Close the open end of a small hinge axle in a prosthetic thumb, so that the axle can't slide out sideways.

The axle is 4 mm in diameter and ends level with the outside of a titanium fork. Its end has a 2.5 mm hole, 7 mm deep. Round it the fork offers a flat face, 11.4 mm across. The fork turns with the axle, so nothing rubs here, and no working load runs along the axle beyond knocks and snags.

A clinic must be able to get the part off again with a thin blade, and no drive or slot should show. Work gloves go over the thumb: stay within 2 mm of the fork's face and leave no sharp edge. It sees sweat and soap. Yearly need: 300.

With no drive allowed, a press fit is the simplest hold. A stud 5.5 mm long goes into the 2.5 mm hole. Only the first 1 mm under the head is pressed: it is 2.52 mm in diameter, which gives 0.02 mm of interference. Past a 0.3 mm taper the rest is 2.45 mm and slides in. Its end has a 0.3 mm chamfer to start it straight, and it stops short of the hole's bottom.

The head is 10 mm across and 1.3 mm high, with its outer edge rounded to 0.6 mm for the glove. It rests on the fork over only 8 mm. Outside that, a gap of 0.25 mm runs under the rim, 1 mm deep all round. A thin blade goes in there and prises the cap off, and from the front nothing shows.

The blade is why so little of the stud is pressed. An interference of 0.02 mm on 2.5 mm is 0.8%, so the axle's 0.75 mm wall yields, and at a yield strength of 240 MPa it presses on the stud with about 240 × ln(4 / 2.5) = 113 MPa. Pressed over all 5.2 mm above its chamfer and with a friction of 0.15, the stud would hold with 113 × π × 2.5 × 5.2 × 0.15 = 690 N, too much for a thin blade. Over 1 mm it holds with about 130 N, enough for knocks and within a blade's reach.

The rim's lower edge is rounded too, to 0.2 mm, as a glove can catch on a square one.

Every surface is round about one axis, so it is turned from bar in one piece. I use 303 stainless, which cuts cleanly at this size, and the load doesn't ask for anything harder. The visible head is gilt.

The part in build123d (millimetres):

```python
"""Axle cap."""

from build123d import *

CAP_D = 10
CAP_T = 1.3
CAP_EDGE = 0.6
CAP_UNDER_EDGE = 0.2
CAP_SEAT_D = 8
CAP_GAP = 0.25
AXLE_BORE = 2.5
CAP_STUD = 5.5
CAP_PRESS = 0.02
CAP_GRIP = 1  # only this length of the stud is pressed, so that a blade can prise the cap off
CAP_PLAY = 0.05  # the rest slides in
LEAD_IN = 0.3


def outline(*points):
    """A polygon whose normal is +z, whichever way round its corners are listed."""
    area = sum(a[0] * b[1] - a[1] * b[0] for a, b in zip(points, points[1:] + points[:1]))
    return Face(Wire.make_polygon(points if area > 0 else points[::-1]))


def turned(*profile):
    """A solid of revolution about z, from corners (r, z)."""
    return Solid.revolve(Plane.XZ * outline(*profile), 360, Axis.Z)


def cap_head():
    with BuildPart() as head:
        add(turned((0, 0), (CAP_SEAT_D / 2, 0), (CAP_SEAT_D / 2, CAP_GAP), (CAP_D / 2, CAP_GAP), (CAP_D / 2, CAP_T), (0, CAP_T)))
        fillet(head.edges().sort_by(Axis.Z)[-1], CAP_EDGE)
        fillet(head.edges().filter_by(GeomType.CIRCLE).group_by(SortBy.RADIUS)[-1].sort_by(Axis.Z)[0], CAP_UNDER_EDGE)  # the rim's lower edge
    return head.part


stud = (AXLE_BORE + CAP_PRESS) / 2
guide = (AXLE_BORE - CAP_PLAY) / 2
with BuildPart() as cap:
    add(cap_head())
    add(turned((0, 0), (stud, 0), (stud, -CAP_GRIP), (guide, -CAP_GRIP - LEAD_IN), (guide, LEAD_IN - CAP_STUD), (guide - LEAD_IN, -CAP_STUD), (0, -CAP_STUD)))

result = cap.part
```
